A chip on a small board reads a motor's angle from a disc magnet, 6 mm across and 2.5 high. This part fixes the magnet to the rotor and centres it. Heights are from the motor's rear face.

The rotor's stub is 4 mm thick and ends at +1.2; the magnet should rest on that end. Round the stub the motor has a recess 9 mm across, with its floor at −1.8 and its rim at +0.8. The board's underside is at +6.5, with the chip on it. The faster motor turns at up to 11,500 rpm. Whatever holds the magnet must not bend its field. Each gripper has two motors, so we need 3,000 a year.

Off-centre magnets give angle errors, so the holder's one real task is two bores that run true to each other. It is turned from drawn bar, and both bores are cut in one holding. Brass doesn't disturb the field and turns quickly.

One end has a 4.02 mm bore that slides 2.5 mm over the stub, the other a 6.04 mm cup, 2 mm deep. The stub's end stands level with the cup's floor, so the magnet itself meets the stub and sets the height. The magnet stands 0.5 mm out of the cup.

At 8 mm outside, the holder leaves 0.5 mm all round in the recess and 0.5 mm to its floor, and keeps a wall of 1 mm round the magnet. It is small and round, so it adds little inertia or unbalance. Lead-ins of 0.3 mm help both parts in. Adhesive holds them.

The model, in CadQuery:

```python
"""Magnet holder. Centres the magnet on a rotor's stub; it goes on until the magnet meets the stub's end, at z = 0."""

import cadquery as cq

EDGE = 0.3
SLIP = 0.02  # play of a located fit
ROTOR_STUB_D = 4
MAGNET_D = 6
HOLDER_D, HOLDER_SEAT, HOLDER_CUP = 8, 2.5, 2  # lengths on the rotor's stub and round the magnet

holder = (
    cq.Workplane("XY", origin=(0, 0, -HOLDER_SEAT))
    .circle(HOLDER_D / 2)
    .extrude(HOLDER_SEAT + HOLDER_CUP)
    .faces(">Z")
    .workplane()
    .cboreHole(ROTOR_STUB_D + SLIP, MAGNET_D + 2 * SLIP, HOLDER_CUP)
    .faces(">Z")
    .edges(cq.selectors.RadiusNthSelector(0))
    .chamfer(EDGE)
    .faces("<Z")
    .edges(cq.selectors.RadiusNthSelector(0))
    .chamfer(EDGE)
)

result = holder
```
